When a UAV lands in a crosswind, its ventral fin bites into the ground. A carbon rod in the fin takes that load up into the tail cone, and this part holds the rod's upper end.

Heights are from the lower edge of a plywood former; widths are from the rod's axis.

- The former is a flat cross wall, 3 mm thick and 38 mm high at this place. This part passes its load to the former's front face.
- The rod is 6 mm in diameter and upright, and touches that face. It comes from below and ends at height 33.
- Motor leads pass the former from 20 mm beside the axis.
- Load: 100 N sideways on the rod, 142 mm below the former's lower edge. Landing also pushes the rod upward.
- 600 a year, in the tail cone, where the cooling scoop right above lets rain water drop in.

The rod acts as a lever, 142 mm outside against 33 mm inside. The pressure peaks at the socket's mouth: 100 / 33 × (4 + 6 × 142 / 33) = 90 N per mm of height. Spread over a 6 mm thickness, that is 15 MPa, which birch plywood bears and foam would not.

So the socket is a 6 mm plywood block, exactly as thick as the rod, 32 mm wide and 38 high. It is laser-cut and glued flat on the former over its whole face. Rain drips on it, and wet plywood swells and weakens: so it is cut from exterior-grade birch plywood and glued with epoxy, and its bare faces and edges are sealed with epoxy once it is on the former and the rod is bonded in: a coat in the slot would use up the rod's 0.1 mm of play. The width leaves 4 mm to the leads on that side.

The rod lies in a slot 6.1 mm wide, open at the bottom and 33 deep. Being round, it would touch the flat flanks only along a line each, and crush them. Thickened epoxy therefore fills the corners beside it, bonds it to both flanks and spreads its pressure over their 6 mm. Its end bears on the slot's end, where 5 mm of wood remain to take the upward push. A slot, unlike a bored hole, needs no second operation.

The part in build123d (millimetres):

```python
"""Fin socket. As thick as the fin's rod, and bonded to the former's face; the rod is bonded into its slot, and bears on the slot's end.
Drawn lying flat: x across from the rod's axis, y up from the fin's foot, z forward from the former's face. The former's lower edge is at y = 147."""

from build123d import *

PLY = 3
FIN_ROD = (6, 175, 930, 5)  # from the skid through the keel into a socket on the tail cone's former: diameter, length, distance aft of the nose (not used here), height of its lower end above the fin's foot
FORMER_Z = (147, 185)
FIN_SOCKET = 32


def both_sides(points):
    """The whole outline from its half at positive x."""
    return [*points, *((-x, y) for x, y in points[::-1])]


def window(wide, high, radius=0):
    face = Face.make_rect(wide, high)
    return face.fillet_2d(radius, face.vertices()) if radius else face


def sheet(outline, tabs=(), holes=(), thick=PLY):
    """A flat piece: its outline, tabs (width, height, places) and holes (shape, places)."""
    face = outline if isinstance(outline, Face) else Face(Wire.make_polygon([(x, y, 0) for x, y in outline]))
    face = face if face.normal_at().Z > 0 else -face
    with BuildPart() as p:
        with BuildSketch():
            add(face)
            for wide, high, places in tabs:
                with Locations(*places):
                    Rectangle(wide, high)
            for shape, places in holes:
                with Locations(*places):
                    add(shape, mode=Mode.SUBTRACT)
        extrude(amount=thick, dir=(0, 0, 1))
    return p.part


(d, long, _, foot), (low, top) = FIN_ROD, FORMER_Z

result = sheet(both_sides([(FIN_SOCKET / 2, low), (FIN_SOCKET / 2, top)]), holes=[(window(d + 0.1, 2 * (foot + long - low)), [(0, low)])], thick=d)
```
